On the turret of a demolition robot a 6.35 mm upright bulkhead carries some 50 kg of cooler, cabinet and covers, while a breaker shakes it about 21 times a second. Two stays, 50 mm to each side of the middle, must stiffen it against the deck. Measured from the corner of deck and bulkhead, the slewing ring's bolts pass under the deck 197 mm forward, and the roof's underside is 651 mm up, falling 4° toward the front. A 360 mm fan in the bulkhead, centred 252 mm up, draws air from between and beside the stays. A plate welded across both stays' front edges, up to 474 mm, holds the cabinet and shuts the space between them in front. A bundle of leads, the 400 V supply among them, crosses 101 mm forward and 540 mm up, through a rubber grommet in each stay that needs a 100 mm hole. A motor's foot bolt, 165 mm forward and about 50 mm up, lies 34 mm beyond one stay and is tightened from the far side.

Alone, the bulkhead would bend about its own 6.35 mm. Two upright webs make it about 200 mm deep. Each stay therefore runs 198 mm forward, where its front edge stands over the slewing ring's bolts and the deck is stiffest. It reaches up to the roof, with its top edge cut to the 4° slope and 0.1 mm of play.

The stays are laser-cut from 6.35 mm S355, the bulkhead's own thickness. They would block the fan, so each has two windows of 100 × 120 mm, with 30 mm corner radii and a 45 mm bridge between them at about the fan's height.

A 100 mm hole lets the leads cross. Low down, a slot of 141 × 36 mm lets a ring spanner through both stays to the motor's foot bolt, with room to swing. All openings stay inside the outline, so every edge is whole for welding. The rear edge, though, crosses the fan's opening for about 345 mm, so its weld to the bulkhead runs only along the lowest 79 mm and the top 226 mm.

The model, in CadQuery:

```python
"""Bulkhead stay. In side view, from the deck to the roof: X runs forward from the slewing axis and Y up from the floor, so the corner of deck and bulkhead lies at (-538.65, 627.88)."""

import math
import cadquery as cq

T5 = 4.76
T6 = 6.35
T16 = 15.88
PEDESTAL_TOP = 534
FLANGE_FACED = 23.5
RING_HEIGHT = 56
RING_SEAT_DEPTH = 1.5
BULKHEAD_X = -545
STAY_FRONT = -341
STAY_WINDOWS = ((-488, -388), ((745, 865), (910, 1030)), 30)
STAY_LEADS_AT, STAY_HOLE = (-438, 1168), 100
SPANNER_SLOT = (-505, 661, -364, 697, 12)  # a ring spanner swings 35 degrees through both stays on the motor's inner rear foot
HOOD_CREASE = 1117
HOOD_FALL = 4
HOOD_CROWN = 3
DOME_INSIDE = ((-2, 389, 250, 611.3), (28.5, 378, 240, 569), (58.5, 367, 224, 520.5), (86, 356.5, 200, 462.5), (107.5, 347, 169, 402.5), (122, 336.5, 135, 344.5), (130.5, 322, 98, 284.5), (133, 304, 65, 230))
ROOF_FLAT = 80


def tan(angle):
    return math.tan(math.radians(angle))


def panel(x0, y0, x1, y1, radius):
    """A block as thick as the stay, with rounded corners."""
    return (
        cq.Workplane("XY")
        .center((x0 + x1) / 2, (y0 + y1) / 2)
        .rect(x1 - x0, y1 - y0)
        .extrude(T6)
        .edges("|Z")
        .fillet(radius)
    )


RING_LOW = PEDESTAL_TOP + FLANGE_FACED
RING_TOP = RING_LOW + RING_HEIGHT
DECK_LOW = RING_TOP - RING_SEAT_DEPTH
DECK_TOP = DECK_LOW + T16
ROOF_HEIGHT = DOME_INSIDE[-1][0]

# The underside of the roof plate at the edge of its flat, square to the tilted hood
roof_under = ROOF_HEIGHT / math.cos(math.radians(HOOD_CROWN)) - ROOF_FLAT * tan(HOOD_CROWN) - T5
under_x = roof_under * math.sin(math.radians(HOOD_FALL))
under_z = HOOD_CREASE + roof_under * math.cos(math.radians(HOOD_FALL))

back, ((x0, x1), levels, radius) = BULKHEAD_X + T6, STAY_WINDOWS


def top(x):
    return (x, under_z + (under_x - x) * tan(HOOD_FALL) - 0.1)


stay = (
    cq.Workplane("XY")
    .polyline([(back, DECK_TOP), (STAY_FRONT, DECK_TOP), top(STAY_FRONT), top(back)])
    .close()
    .extrude(T6)
)
for low, high in levels:
    stay = stay.cut(panel(x0, low, x1, high, radius))
stay = stay.cut(panel(*SPANNER_SLOT))
stay = stay.cut(cq.Workplane("XY").moveTo(*STAY_LEADS_AT).circle(STAY_HOLE / 2).extrude(T6))

result = stay
```
